In a potted lifting magnet, something must separate the resin from the steel closing plate so that the hot coil can grow downward by 0.3 mm without loading the plate's welds; the pressure should stay under 0.1 MPa. The space is a flat ring between a 280 mm core and a lining of 674 mm bore, and it is 8 mm high from the plate's inner face to the coil's lower disc, of which at least 2 mm must remain for resin. It passes heat from coil to plate, runs at up to 126 °C, sees 180 °C briefly while the plate is welded in, and must stay put on the plate while that is fitted; the magnet is built 200 times a year.

Growth with little pressure calls for a closed-cell sponge, since open cells would fill with resin. Silicone bears the welding heat, and a heat-conducting grade keeps the coil from being insulated. An adhesive back holds it on the plate.

It is a plain ring cut from 5 mm sheet, which leaves 3 mm for resin. Growth of 0.3 mm squeezes it by 6%. The thickness also keeps a dent in the plate away from the winding.

The bore is 280 mm, right up to the core: a rim of resin there would bear on the plate beside its inner weld. The outside is 674 mm and meets the lining, so resin finds no way round.

The model, in FreeCAD:

```python
"""Expansion pad."""

import FreeCAD as App
import Part
from FreeCAD import Vector

SHELL_D = 750
SHELL_T = 35  # wall of the magnet's steel shell; the lining covers its bore
CORE_D = 280
SHELL_BORE = SHELL_D - 2 * SHELL_T
EXPANSION_T, LINER_T = 5, 3  # the pad and the liner
LINER_BORE = SHELL_BORE - 2 * LINER_T
outer = LINER_BORE
inner = CORE_D
height = EXPANSION_T

result = Part.makeCylinder(outer / 2, height).cut(Part.makeCylinder(inner / 2, height))
Part.show(result)
```
